A drone carries its camera ahead of the fuselage, and this part holds it there. Datum: the flat underside of the fuselage's floor, on the middle plane, at the front pair of fixing points.

- Fixing: four M3 inserts in the floor, 24.5 to either side, at the datum and 28 behind it. Each is good for 500 N.
- Payload: up to 1 kg, hung from four M3 screws on a pattern of 45 across by 48 along. Its middle is 102 ahead, and its mounting face 28 below the datum.
- Worst load: 82 N downward at the payload's middle, in a hard landing, without a visible lasting tilt.
- A 6 mm gas hose runs aft along the middle, 17 below the floor. Two thin camera leads run beside it and must get down to the payload.
- Outdoors, in rain; 100 a year.

A flat plate can't reach 100 ahead of its screws without sagging, so I fold a channel behind the nose plate, all from one laser-cut blank of 5052, 2.5 thick. The channel is 36 wide, and the hose and leads lie in it. Tabs at its top take the four screws.

The cheeks end behind the plate, so the flat neck there is the weak place. Between round-ended reliefs it is 23.5 wide: 82 N x 39.25 / 24.5 mm3 = 131 MPa, under a yield of at least 160. The ends of the reliefs still yield locally in the first hard landing.

The tabs run 38 behind the front screws and bear on the floor there. Each front insert then holds 82 x 140 / 38 / 2 = 151 N.

The cheeks are 12 high at the toe, as the brake's die asks, and rise to 23 at the tabs. The tabs' holes lie close to the bends, so they are drilled after bending. A window in the floor lets the leads down.

CAD program (CadQuery, mm):

```python
"""Nose boom. The brief's datum lies at (0, -158, 338); ahead is -y, and up is +z."""

import cadquery as cq

SIDES = (-1, 1)
CLEAR = {2.5: 2.9, 3: 3.4, 4: 4.5}  # clearance holes
FLOOR_Z = 338
BOOM_T, BOOM_Z, BOOM_X, BOOM_REAR, BOOM_TAB_X, BOOM_TAB_FRONT = 2.5, 310, 18, -120, 29, -166
BOOM_SCREW_X, BOOM_SCREW_YS, BOOM_TOE = 24.5, (-158, -130), 12  # the cheeks' toes are as high as the brake's die asks
CHEEK_WINDOW, CHEEK_HOLES, CHEEK_HOLE_D = [(-196, 320.5), (-168, 320.5), (-168, 328)], [(-150, 324), (-132, 324)], 4  # y, z
NOSE_W, NOSE_L, NOSE_HOLES = 78, 76, (45, 48)
YAW_Y = -260

BOOM_FRONT = YAW_Y + NOSE_L / 2
BOOM_TOE_Y, BOOM_FLOOR_W = BOOM_FRONT + BOOM_T, 2 * (BOOM_X - 2 * BOOM_T)  # a relief with a round end parts each cheek from the plate
BOOM_WAYS = [(-205, 12, 9), (-172, 14, 25), (-140, 14, 25)]  # y, width, length

# The section of the sheet, bent to an inside radius of one thickness
inner_x = BOOM_X - BOOM_T
floor_x, tab_x = BOOM_X - 2 * BOOM_T, BOOM_X + BOOM_T  # where the bends run out
low, top = BOOM_Z + 2 * BOOM_T, FLOOR_Z - 2 * BOOM_T
boom = (
    cq.Workplane("XZ", origin=(0, BOOM_TOE_Y, 0))
    .moveTo(0, BOOM_Z)
    .lineTo(floor_x, BOOM_Z)
    .tangentArcPoint((BOOM_X, low), relative=False)
    .lineTo(BOOM_X, top)
    .tangentArcPoint((tab_x, FLOOR_Z - BOOM_T), relative=False)
    .lineTo(BOOM_TAB_X, FLOOR_Z - BOOM_T)
    .lineTo(BOOM_TAB_X, FLOOR_Z)
    .lineTo(tab_x, FLOOR_Z)
    .tangentArcPoint((inner_x, top), relative=False)
    .lineTo(inner_x, low)
    .tangentArcPoint((floor_x, BOOM_Z + BOOM_T), relative=False)
    .lineTo(0, BOOM_Z + BOOM_T)
    .mirrorY()
    .extrude(BOOM_TOE_Y - BOOM_REAR)
)

# Slope, windows and holes of the cheeks
cheek_cuts = (
    cq.Workplane("YZ")
    .polyline([
        (BOOM_TOE_Y, BOOM_Z + BOOM_TOE),
        (BOOM_TAB_FRONT, FLOOR_Z - 2 * BOOM_T),
        (BOOM_TAB_FRONT, FLOOR_Z),
        (BOOM_TOE_Y, FLOOR_Z),
    ])
    .close()
    .polyline(CHEEK_WINDOW)
    .close()
    .pushPoints(CHEEK_HOLES)
    .circle(CHEEK_HOLE_D / 2)
    .extrude(BOOM_TAB_X, both=True)
)
boom = boom.cut(cheek_cuts)

# Nose plate, and the neck between the reliefs
nose_plane = cq.Workplane("XY", origin=(0, YAW_Y, BOOM_Z))
nose = (
    nose_plane.box(NOSE_W, NOSE_L, BOOM_T, centered=(True, True, False))
    .edges("|Z")
    .fillet(4)
    .cut(nose_plane.rarray(*NOSE_HOLES, 2, 2).circle(CLEAR[3] / 2).extrude(BOOM_T))
)
neck_x, neck_y = BOOM_FLOOR_W / 2, BOOM_FRONT + BOOM_T / 2
neck = (
    cq.Workplane("XY", origin=(0, 0, BOOM_Z))
    .moveTo(-neck_x, BOOM_FRONT)
    .lineTo(neck_x, BOOM_FRONT)
    .threePointArc((neck_x - BOOM_T / 2, neck_y), (neck_x, BOOM_TOE_Y))
    .lineTo(-neck_x, BOOM_TOE_Y)
    .threePointArc((-neck_x + BOOM_T / 2, neck_y), (-neck_x, BOOM_FRONT))
    .close()
    .extrude(BOOM_T)
)
boom = boom.union(neck).union(nose)

for y, width, length in BOOM_WAYS:
    way = (
        cq.Workplane("XY", origin=(0, y, BOOM_Z))
        .box(width, length, BOOM_T, centered=(True, True, False))
        .edges("|Z")
        .fillet(2)
    )
    boom = boom.cut(way)

screws = (
    cq.Workplane("XY", origin=(0, 0, FLOOR_Z))
    .pushPoints([(side * BOOM_SCREW_X, y) for side in SIDES for y in BOOM_SCREW_YS])
    .circle(CLEAR[3] / 2)
    .extrude(-BOOM_T)
)

result = boom.cut(screws)
```
